Floor of a delivery robot's base; everything in the base stands on it. In mm: x sideways and y rearward from the mast's middle, z up from the ground.

- Upper face at z 30, ground clearance at least 20.
- Screws from below: M8 at (±92, ±45) and (±92, -141); M6 at (±93, 287 and 323), (±145, -37) and (±96, -211).
- Screws from above: M5 at (±89, 186 and 220), M4 at (±42, 54 and 150).
- 6 mm pins at (±70, -211) locate the front axle.
- Cover walls: inner faces at y -258.5 and 358.5, M4 screws at x ±100, z 77.
- Keep clear of the tyres (x from 160, y -167 to -17), the front wheels (x from 161, y -249 to -173) and an 11 mm drain pipe at (38, -248.5).
- The driven wheels' carriers swing on the front axle and reach down to z 21: on both sides, keep x 113 to 156 free from y -228 to -60.
- 500 N from a chair leg at z 50, out to x 185, must not reach the front wheels.
- Wet-mopped floors. 60 a year.

One piece has to carry the running gear, hold the cover and guard the wheels. I cut it from 5 mm mild steel and bend the upright parts from the same blank, then zinc plate it against mop water. Its underside is at z 25.

The main strip is 222 wide. Two wings reach x 156 for the outer M6 screws and stop 4 short of the tyres.

At the rear, two 20 mm tabs take cover screws. In front, two bumpers take the others, rise from bends between x 50 and 154, run out to x 185 and leave the middle open for the drain. They stand against the cover wall, 4.5 ahead of the wheels. With 500 N at the tip, 31 beyond the bend, the 34 x 5 section sees 15.5 N m / 143 mm³ = 108 MPa, under half of yield.

The M4 and M5 screws are tapped straight into the plate. The pin holes are 5.98, for a press fit.

CAD program (CadQuery, mm):

```python
"""Bottom plate. Two tabs are bent up behind and two bumpers in front; the cover is screwed to them. The scanner's drain passes between the bumpers.
Here z = 0 is the plate's underside, 25 above the ground."""

import cadquery as cq

CLEAR = {3: 3.4, 4: 4.5, 5: 5.5, 6: 6.6, 8: 9}  # clearance holes, ISO 273
BASE_W, BASE_FRONT, BASE_R = 440, 260, 35
BASE_REAR = 360  # the battery lies far back and weighs against a loaded tray
COVER_T = 1.5
COVER_SCREW_X = 100
COVER_SCREW_Z = 77
FLOOR_LOW, FLOOR_T, FLOOR_X, FLOOR_END, FLOOR_WING = 25, 5, 111, 18, (156, 36)
TAB_W, TAB_TOP, TAB_R = 20, 87, 6
BUMPER_IN, BUMPER_ROOT, BUMPER_LOW, BUMPER_TOP, BUMPER_BACK = 50, 154, 37, 60, -231  # steel, right behind the front wall and across both front wheels
CASTOR_Y = 305
OMNI_Y = -211
FRONT_PILLAR_X = 96
AXLE_DOWEL_X = 70
BRACKET_SCREW_X = 93
BRACKET_SCREW_Y = 18
MIDDLE_PILLAR_Y = -141
BAY_SCREW_X = 89
BAY_SCREW_Y = (186, 220)
DRIVER_AT = (42, 102)
DRIVER_HOLES = 96
CARRIER_IN = 134
CARRIER_OUT = 156
ROD_X = (CARRIER_IN + CARRIER_OUT) / 2
ROD_Y = -37
FOOT_BOLT = (92, 45)
DOWEL_D = 6
BOTH = (1, -1)


def four(x, y):
    return [(i * x, j * y) for i in BOTH for j in BOTH]


def bent(plane, start, end, top, t, r):
    """The section of a sheet of thickness t that runs from start to end and is bent up to top, with a right-angled bend of inner radius r."""
    way = 1 if end > start else -1
    bend = end - way * (r + t)
    inside = end - way * t
    return (
        plane.moveTo(start, 0)
        .lineTo(bend, 0)
        .tangentArcPoint((end, r + t), relative=False)
        .lineTo(end, top)
        .lineTo(inside, top)
        .lineTo(inside, r + t)
        .tangentArcPoint((bend, t), relative=False)
        .lineTo(start, t)
        .close()
    )


ENDS = ((-1, BASE_FRONT), (1, BASE_REAR))
FRONT_PILLARS = [(side * FRONT_PILLAR_X, OMNI_Y) for side in BOTH]
DRIVERS = [(side * DRIVER_AT[0], DRIVER_AT[1]) for side in BOTH]
RODS = [(side * ROD_X, ROD_Y) for side in BOTH]
MIDDLE_PILLARS = [(side * FOOT_BOLT[0], MIDDLE_PILLAR_Y) for side in BOTH]
LONG_PILLARS = four(*FOOT_BOLT) + MIDDLE_PILLARS
BRACKET_SCREWS = [(x, CASTOR_Y + y) for x, y in four(BRACKET_SCREW_X, BRACKET_SCREW_Y)]
DRIVER_SCREWS = [(x, y + side * DRIVER_HOLES / 2) for x, y in DRIVERS for side in BOTH]
BAY_SCREWS = [(side * BAY_SCREW_X, y) for side in BOTH for y in BAY_SCREW_Y]
AXLE_DOWELS = [(side * AXLE_DOWEL_X, OMNI_Y) for side in BOTH]
CORNER_X = BASE_W / 2 - BASE_R

nose = FLOOR_END - BASE_FRONT
plate = (
    cq.Workplane("XY")
    .center(0, (BASE_REAR - BASE_FRONT) / 2)
    .rect(2 * FLOOR_X, BASE_FRONT + BASE_REAR - 2 * FLOOR_END)
    .extrude(FLOOR_T)
    .union(cq.Workplane("XY").center(0, ROD_Y).rect(2 * FLOOR_WING[0], FLOOR_WING[1]).extrude(FLOOR_T))
    .union(cq.Workplane("XY").center(0, (nose + BUMPER_BACK) / 2).rect(2 * BUMPER_ROOT, BUMPER_BACK - nose).extrude(FLOOR_T))
    .edges("|Z")
    .filter(lambda e: nose + 1 < e.Center().y < 0)
    .fillet(8)
)

for (way, end), inner, outer, top in zip(ENDS, (BUMPER_IN, FLOOR_X - TAB_W), (BUMPER_ROOT, FLOOR_X), (BUMPER_LOW, TAB_TOP)):
    for x in (inner, -outer):
        section = bent(cq.Workplane("YZ", origin=(x, 0, 0)), way * (end - FLOOR_END), way * (end - COVER_T), top - FLOOR_LOW, FLOOR_T, TAB_R)
        plate = plate.union(section.extrude(outer - inner))

bumper = (
    cq.Workplane("XZ", origin=(0, COVER_T - BASE_FRONT, -FLOOR_LOW))
    .polyline([(BUMPER_IN, BUMPER_LOW), (CORNER_X, BUMPER_LOW), (CORNER_X, BUMPER_TOP), (FLOOR_X, TAB_TOP), (FLOOR_X - TAB_W, TAB_TOP), (BUMPER_IN, BUMPER_TOP)])
    .close()
    .extrude(-FLOOR_T)
    .edges("|Y")
    .filter(lambda e: e.Center().x > BUMPER_IN + 1 or e.Center().z > BUMPER_LOW - FLOOR_LOW + 1)
    .fillet(5)
)
plate = plate.union(bumper).union(bumper.mirror("YZ"))

floor_top = cq.Workplane("XY", origin=(0, 0, FLOOR_T))
for d, places in ((5, BAY_SCREWS), (4, DRIVER_SCREWS), (CLEAR[6], BRACKET_SCREWS + RODS + FRONT_PILLARS), (CLEAR[8], LONG_PILLARS), (DOWEL_D - 0.02, AXLE_DOWELS)):
    plate = plate.copyWorkplane(floor_top).pushPoints(places).hole(d)

cover_screws = (
    cq.Workplane("XZ")
    .pushPoints([(side * COVER_SCREW_X, COVER_SCREW_Z - FLOOR_LOW) for side in BOTH])
    .circle(4 / 2)
    .extrude(BASE_REAR, both=True)
)

result = plate.cut(cover_screws)
```
